In an oil-filled gearbox, this part keeps the outer rings of two taper roller bearings from lifting under a thrust of about 1.5 kN. The upper ring, 52 mm outside, stands 0.5 mm proud of a flat floor with four M6 threads on a 68 mm circle. Just above turns a gear with a recess 104 mm across whose ceiling is 12 mm over the floor, and the gear's 38 mm hub comes down to 3.75 mm over the floor in the middle. Yearly need: 300.

A flat ring is all that fits between floor and gear, so it is laser cut from 5 mm S355 and countersunk.

The 48.5 mm bore overlaps the bearing's outer ring by 1.75 mm all round. It leaves 5.25 mm round the gear's hub, which dips into it. The outside is 84 mm, enough to surround the screw heads on their 68 mm circle and 10 mm short of the recess's wall.

The ring rests on the bearing and not on the floor. The 0.5 mm gap under it ensures that the screws clamp the bearing rings. But the screws pull 8 mm outside the bearing, with nothing under the ring there. At the usual 10 N m for M6, about 8.3 kN each, they would bend it at some 570 MPa, well past the 355 MPa at which S355 yields, and down towards the floor. So tighten them to 2 N m only and secure them with thread lock: about 1.7 kN each, which bends the ring at only some 115 MPa, and 6.7 kN in all against the thrust of 1.5 kN.

Countersunk heads finish flush, so the top is 5.5 mm over the floor and 6.5 mm below the turning gear. Raised M6 cap heads would take up nearly all of that.

The part in CadQuery (millimetres):

```python
"""Bearing retainer. z = 0 is its underside, 0.5 mm over the floor."""

import cadquery as cq

CLEAR = {3: 3.4, 4: 4.5, 5: 5.5, 6: 6.6, 8: 9, 10: 11, 12: 13.5}
SUNK_HEAD = 2.24  # ISO 10642 head over thread diameter

RETAINER_D, RETAINER_T, CUP_SHOULDER_D = 84, 5, 48.5
RETAINER_PCD = 68

retainer = (
    cq.Workplane("XY")
    .circle(RETAINER_D / 2)
    .circle(CUP_SHOULDER_D / 2)
    .extrude(RETAINER_T)
    # M6, tightened to 2 N m only: the usual 10 would bend the ring
    .faces(">Z")
    .workplane(origin=(0, 0, RETAINER_T))
    .polarArray(RETAINER_PCD / 2, 45, 360, 4)
    .cskHole(CLEAR[6], SUNK_HEAD * 6, 90)
)

result = retainer
```
